At the hip of a walking machine, an arm swings between two metal stops on a fixed drum, and a finger could get between them. This part must keep fingers out over the whole swing. Heights are from the joint's output face, radii from its axis. The drum's rim is 125 mm across and begins at height -10; where the arm swings it is cut away up to height 14, and the two ends of this cut-out are the stops. The arm's neck is 50 mm wide and lies from -12 to 0; each of its edges has one M3 thread, 5 mm deep, 68 mm along the neck from the axis and at half the neck's thickness. An encoder lead, 2.5 mm thick, leaves the rim at height 8. Away from the neck, a sensor carrier leaves room only up to 66.5 mm radius; at the neck, the arm rises above height 0 from 66 mm radius on. The thigh's inner cover lies 1.5 to 6 mm beyond the arm's far face, and shuts that side. The stops take the joint's load, so the guard sees no more than a knock or a hand. Two are made a year.

If the guard turns with the arm, what it covers of the gap at each stop stays shut at every angle, so I make it a ring fixed to the neck. It carries no joint load and only two are needed, so PA12 from the powder printer does, with no tooling.

The ring's bore is 127 mm, which runs 1 mm clear of the drum's rim, and its wall is 1.5 mm. That puts the outside at 65 mm radius, 1.5 mm inside the sensor carrier and 1 mm short of the arm's rise. It reaches from -12, level with the arm's far face, up to 5.5, just over 1 mm below the encoder lead. The thigh's cover shuts the ring's open side.

With the drum's cut-out running up to 14, a slot 8.5 mm high stays open above the guard, where a fingertip can get in and be caught between arm and stop. The encoder lead leaves the guard no room to grow, so I ask the drum's designer to end the cut-out at height 2 instead of 14. That still clears the neck by 2 mm and leaves the stops their full contact with it, from -10 to 0, and the guard then overlaps the rim by 3.5 mm. Only with the drum cut so does the guard keep fingers out.

A 50 mm notch lets the neck through, and above the neck the ring carries on as a 5.2 mm high band, so it stays one closed hoop. Beside the neck two ears, 2.5 mm thick, lie along its edges. One M3 screw through each ear holds the guard, and the notch keeps it from turning.

CAD program (build123d, mm):

```python
"""Stop guard."""

from functools import cache
from build123d import *

LINK_T = 12
CLEAR = {2: 2.4, 3: 3.4, 4: 4.5, 5: 5.5, 6: 6.6, 8: 8.4}
STOP_D = 125
HIP_NECK = 50
SHROUD_T = 1.5
UP = (Align.CENTER, Align.CENTER, Align.MIN)


def post(d, z0, z1, spots=((0, 0),), on=Plane.XY, mode=Mode.ADD):
    with Locations(*[Location(on) * Pos(x, y, min(z0, z1)) for x, y in spots]):
        Cylinder(d / 2, abs(z1 - z0), align=UP, mode=mode)


def bore(d, z0, z1, spots=((0, 0),), on=Plane.XY):
    post(d, z0, z1, spots, on, Mode.SUBTRACT)


def block(x, y, z, mode=Mode.ADD, on=Plane.XY):
    with Locations(Location(on) * Pos(min(x), min(y), min(z))):
        Box(abs(x[1] - x[0]), abs(y[1] - y[0]), abs(z[1] - z[0]), align=Align.MIN, mode=mode)


FRONT = Plane.XZ  # sketches in x and z, raised along -y
STOP_GUARD_BORE = STOP_D + 2
STOP_GUARD_TOP = 5.5
STOP_GUARD_EAR = 2.5
STOP_GUARD_SCREW = 68


@cache
def make_stop_guard():
    """A ring on the hip arm that turns round the drum's rim, and keeps fingers out of the stops. X lies along the arm's neck."""
    half, outside = HIP_NECK / 2, STOP_GUARD_BORE + 2 * SHROUD_T
    with BuildPart() as piece:
        post(outside, -LINK_T, STOP_GUARD_TOP)
        block((50, STOP_GUARD_SCREW + 4.5), (-half - STOP_GUARD_EAR, half + STOP_GUARD_EAR), (-LINK_T, 0))
        bore(STOP_GUARD_BORE, -LINK_T, STOP_GUARD_TOP)
        block((0, 80), (-half, half), (-LINK_T, 0.3), Mode.SUBTRACT)
        bore(CLEAR[3], -half - STOP_GUARD_EAR, half + STOP_GUARD_EAR, [(STOP_GUARD_SCREW, -LINK_T / 2)], FRONT)
    return piece.part


result = make_stop_guard()
```
